Carries a water hose out past the brushes of a washing robot, so that it drops clear whichever way the robot turns.

From the swivel axis, along the boom:
- Root: a 27.7 mm spigot from 18 to 48 mm, with M4 threads above and below at 26 mm.
- Support: a clamp for 32 mm pipe, centred at 100 mm, 20 mm long.
- Hose: 15 mm outside, runs inside the boom; its end fitting is 20 mm across.
- Mouth: an aluminium bush, 27.7 mm outside and 12 mm deep, is fixed in permanently.
- The robot's furthest corner sweeps a radius of 915 mm. The hose should fall at least 50 mm beyond it.
- Load: 100 N down at the mouth.
- Rain must not collect inside.
- 200 a year, outdoors.

The clamp and the spigot fix the diameters: 32 mm outside, 28 mm inside. That leaves a 2 mm wall to prove. The worst section is at the clamp, where 100 N × 0.897 m makes 89.7 N m. Over 1,331 mm³ that is 67 MPa, well within 6063-T6, a common tube alloy that bends and welds.

The mouth lies 997 mm out, 82 mm beyond the furthest corner. From 150 mm on, the tube droops by 5 degrees, so rain runs to the mouth. The bush would dam it there, so a 4 mm drain hole sits in the underside, 22 mm back. One gentle bend of 200 mm radius keeps the bore round for the hose's fitting.

The bush is welded in. That softens the metal, but at the free end, where there is almost no bending. Two 4.5 mm holes take the root's screws. Paint goes on last.

The model, in build123d:

```python
"""Boom. It stays dry: the water runs in the hose inside it."""

import math
from build123d import *

CLEAR = {3: 3.4, 4: 4.5, 5: 5.5, 6: 6.6, 8: 9, 10: 11}  # clearance holes
BOOM_D = 32
BOOM_T = 2
BOOM_KNEE, BOOM_OUT, BOOM_DROOP, BOOM_R = 150, 850, 5, 200
HEAD_L = 18
HEAD_SCREW = 8
DRAIN_D, DRAIN_AT = 4, 22  # lets rain out of the tube, behind the ferrule
UP = (Align.CENTER, Align.CENTER, Align.MIN)


def polar(radius, angle, about=(0, 0)):
    return about[0] + radius * math.cos(math.radians(angle)), about[1] + radius * math.sin(math.radians(angle))


def facing(origin, z_dir, x_dir=None):
    return Plane(origin=origin, x_dir=x_dir, z_dir=z_dir).location


def step(d, z0, z1, mode=Mode.ADD):
    """A round step about the z axis of each current location."""
    with Locations((0, 0, min(z0, z1))):
        Cylinder(d / 2, abs(z1 - z0), align=UP, mode=mode)


def bore(d, z0, z1):
    step(d, z0, z1, Mode.SUBTRACT)


def holes(d, places, z0, z1):
    with Locations(*places):
        bore(d, z0, z1)


BOOM_TIP = polar(BOOM_OUT, -BOOM_DROOP, (BOOM_KNEE, 0))
BOOM_MOUTH = Pos(BOOM_TIP[0], 0, BOOM_TIP[1]) * Rot(0, 90 + BOOM_DROOP, 0)

kink = BOOM_R * math.tan(math.radians(BOOM_DROOP / 2))
with BuildPart() as boom:
    with BuildLine(Plane.XZ) as path:
        Line((HEAD_L, 0), (BOOM_KNEE - kink, 0))
        JernArc((BOOM_KNEE - kink, 0), (1, 0), BOOM_R, -BOOM_DROOP)
        Line(polar(kink, -BOOM_DROOP, (BOOM_KNEE, 0)), BOOM_TIP)
    with BuildSketch(Plane.YZ.offset(HEAD_L)):
        Circle(BOOM_D / 2)
        Circle(BOOM_D / 2 - BOOM_T, mode=Mode.SUBTRACT)
    sweep(path=path.wire())
    holes(CLEAR[4], [(HEAD_L + HEAD_SCREW, 0)], -BOOM_D, BOOM_D)
    holes(DRAIN_D, [BOOM_MOUTH * facing((0, 0, -DRAIN_AT), (1, 0, 0))], 0, BOOM_D)

result = boom.part
```
